- Joins a height slider to a small tapping unit: a miniature rail below and a cylinder on a shelf above.
- Datum: the slider's front face, centre line and lower end. The slider is 79 high.
- Slider: M4 threads, 8 deep, at x = ±13, heights 31 and 66.
- Rail: 15 wide, from height 12 to 87, screws M3 at 26 and 66. Its block is 32 wide and runs 4 clear of the rail's mounting face.
- Shelf: 50 wide, heights 88 to 100, M4 threads in its rear edge at x = ±17, height 94.
- Above the slider, a fixed plate passes 1 behind the slider's front face.
- Cylinder: up to 94 N upward on the shelf, 48 in front of the slider.
- 100 taps a minute.
- 120 a year.

Neighbours crowd both faces, so no screw head may stand out. In front, the rail's block passes 4 mm off the face, just the height of an M4 head. Behind, a fixed plate passes at 1 mm. The heads of the slider's screws are therefore sunk in front, and those of the shelf's screws at the back.

The plate is milled from 6061-T6 on both sides, 50 x 95 x 8 mm. It starts 5 mm above the slider's lower end and ends flush with the shelf. The shelf's screws lie above the slider, where a key reaches them before the plate is mounted.

The cylinder's 94 N acts 44 mm ahead of the plate's middle: 4.1 N·m. At the weakest section, through two sunk heads and a rail screw, that makes at most 4,100 / (32 x 8² / 6) = 12 MPa. Eight millimetres also gives the rail's M3 screws full thread.

CAD program (CadQuery, mm):

```python
"""Tap plate. z = 0 is its lower end, 5 above the slider's; y = 0 is the slider's front face. TAP_PLATE_Z and MINI_Z are heights in the machine: only their difference counts here."""

import cadquery as cq

CLEAR = {3: 3.4, 4: 4.5, 5: 5.5, 6: 6.6, 8: 9, 10: 11}
CBORE = {3: 6.2, 4: 7.5, 5: 9.5, 6: 11}
SINK = {size: size + 0.4 for size in CBORE}  # depth of a counterbore


def grid(xs, ys):
    return [(x, y) for x in xs for y in ys]


def both(a):
    return (-a, a)


TAP_PLATE_W, TAP_PLATE_T, TAP_PLATE_Z, TAP_PLATE_H = 50, 8, 379, 95
TAP_PLATE_SCREWS = grid(both(13), (26, 61))
SHELF_T = 12
SHELF_SCREW = 17
MINI_Z = 386
MINI_HOLES = (14, 54)

FRONT = cq.Workplane("XZ", origin=(0, -TAP_PLATE_T, 0))
BACK = cq.Workplane("ZX")  # local x runs up the plate

plate = (
    cq.Workplane("XY", origin=(0, -TAP_PLATE_T, 0))
    .box(TAP_PLATE_W, TAP_PLATE_T, TAP_PLATE_H, centered=(True, False, False))
    .copyWorkplane(FRONT)
    .pushPoints(TAP_PLATE_SCREWS)
    .cboreHole(CLEAR[4], CBORE[4], SINK[4])
    .copyWorkplane(FRONT)
    .pushPoints(grid([0], [MINI_Z - TAP_PLATE_Z + z for z in MINI_HOLES]))
    .hole(3)
    .copyWorkplane(BACK)
    .pushPoints(grid([TAP_PLATE_H - SHELF_T / 2], both(SHELF_SCREW)))
    .cboreHole(CLEAR[4], CBORE[4], SINK[4])
)

result = plate
```
